- Two of these stiffen the flat front keel of a 50 kg crawler and tie its thin plastic belly to the chassis.
- Datum: x forward in the hull, y from the centre plane, z from the belly's inner floor.
- Rail's centre line: y = 70. The flat runs from about x = 200 to 690.
- Chassis feet rest on the rail at z = 19.05, with M4 threads at x = 336.35, 356.35 and 467.47. The screws come up through the belly.
- Drain slots in the belly reach y = 62 and stay open.
- Foam is bonded between the rails and outboard of them.
- Load: lying on a stone, half the weight, 245 N, anywhere along one rail.
- Sea water and sand. 20 a year.

A straight beam with three holes calls for stock section: 6061-T6 box, 12.7 × 19.05 with a 1.2 wall, sawn to 435, drilled and anodised. The height fills the gap between floor and feet. The width leaves 1.6 to the drain slots.

It runs from x = 235 to 670, so nearly the whole flat is backed. The worst stone lies under the front end, 202 beyond the last screw: 245 N × 0.202 m = 50 N m. At that screw's hole the section modulus is 262 mm³, which gives 189 MPa against a yield of about 276. That ignores the help of belly and foam.

The 4.5 mm holes go right through, so one M4 screw clamps belly, rail and chassis together. Its head bears on plastic and squeezes a hollow box, so tighten it to 0.5 N m and no more. That clamps with about 600 N at first, but the plastic creeps and the clamp fades, so set the screws' threads with medium threadlocker. The worst stone pulls on the next screw aft with 450 N (50 N m over 0.111 m). On the 29 mm² under its head that is about 15 MPa, and the belly's ABS yields at about 40.

The part in CadQuery (millimetres):

```python
"""Front keel rail. y = 0 is its own centre line, 70 from the hull's centre plane."""

import cadquery as cq

REAR_PIVOT = (-249, 123)
FRONT_PIVOT = (530, 175)
RAIL_W, RAIL_H, RAIL_WALL, RAIL_Y = 12.7, 19.05, 1.2, 70  # two box rails and a foam pad back each flat of the keel
FRONT_RAIL = (235, 670)
CLEAR = {2: 2.4, 3: 3.4, 4: 4.5, 5: 5.5}  # holes for screws
OUTPUT_FACE = 13.5
BRACKET_REACH = 53
SWIVEL_Z = OUTPUT_FACE + BRACKET_REACH
BULKHEAD_T = 7.94
BULKHEAD_X = (REAR_PIVOT[0] + SWIVEL_Z - BULKHEAD_T / 2, FRONT_PIVOT[0] - SWIVEL_Z + BULKHEAD_T / 2)
HOUSING_X = 155
HOUSING_L = 300
END_T = 10
END_PLATE = 6.35
FRAME_OUT = HOUSING_L / 2 + END_T + END_PLATE  # from the housing's middle to a cross frame
KEEL_SCREWS = [(x, y) for x in (15, 35) for y in (-RAIL_Y, RAIL_Y)]
FRONT_RAIL_SCREWS = [*[HOUSING_X + FRAME_OUT + x for x, y in KEEL_SCREWS[::2]], BULKHEAD_X[1]]
ends = FRONT_RAIL
screws = FRONT_RAIL_SCREWS

rail = (
    cq.Workplane("YZ", origin=(ends[0], 0, RAIL_H / 2))
    .rect(RAIL_W, RAIL_H)
    .rect(RAIL_W - 2 * RAIL_WALL, RAIL_H - 2 * RAIL_WALL)
    .extrude(ends[1] - ends[0])
    .copyWorkplane(cq.Workplane("XY", origin=(0, 0, RAIL_H)))
    .pushPoints([(x, 0) for x in screws])
    .hole(CLEAR[4])
)

result = rail
```
